A welded drawer cabinet is still open at the rear, and its front opening can lean out of square until something braces it. Drawer fronts have only 1.5 mm of gap at each side.

Requirements, with positions from the middle of the rear:
- The cabinet is 525 mm wide and 630 mm high outside. Sides, floor and roof end in flanges that face the rear in one plane and reach 20 mm inward from the outer faces.
- The part lies on these flanges and may not stand out past the cabinet's outline.
- It is joined last, when the rear flanges lie 539 mm behind the drawer opening; the work should be possible from outside alone.
- It is painted together with the cabinet.
- 2,000 a year are needed.

A flat sheet joined along all four edges is a light and simple way to keep a rectangle square, so the back is plain 1 mm steel without a fold.

It measures 523 x 628 mm, 1 mm inside the cabinet's outline all round, so that small errors don't make an edge stand out. The corners have a radius of 3 mm.

For joining from outside I choose plug welds: the welder fills holes in the sheet and fuses it to the flange behind, and no electrode has to reach through the cabinet. There are 24 holes of 6 mm, six along each edge at a pitch of 90 mm. They lie 10 mm from the sheet's edge, which is 11 mm from the cabinet's outer face and so near the middle of the 20 mm flange.

Outline and holes are cut by laser in one go. Powder coating follows the welding.

The model, in OpenSCAD:

```openscad
// Back.

$fn = 96;

THIN = 1.0;
LAP = 20;
CAB_W = 525;
CAB_H = 630;
// holes along each edge of the back
PLUG_WELD = 6;
PLUG_WELDS = 6;
PLUG_PITCH = 90;

CORNER_R = 3;
EPS = 0.1;

// Positions of a row of plug welds, centred on the edge
plug_row = [for (i = [0 : PLUG_WELDS - 1]) (i - (PLUG_WELDS - 1) / 2) * PLUG_PITCH];

module plug_hole() {
    translate([0, 0, -EPS])
        cylinder(d = PLUG_WELD, h = THIN + 2 * EPS);
}

// Lapped on the rear flanges of sides, floor and roof, and plug-welded from behind through its holes
module back() {
    difference() {
        linear_extrude(height = THIN)
            offset(r = CORNER_R)
                offset(delta = -CORNER_R)
                    square([CAB_W - 2 * THIN, CAB_H - 2 * THIN], center = true);

        for (side = [-1, 1], p = plug_row) {
            translate([side * (CAB_W - LAP - 2 * THIN) / 2, p, 0])
                plug_hole();
            translate([p, side * (CAB_H - LAP - 2 * THIN) / 2, 0])
                plug_hole();
        }
    }
}

back();
```
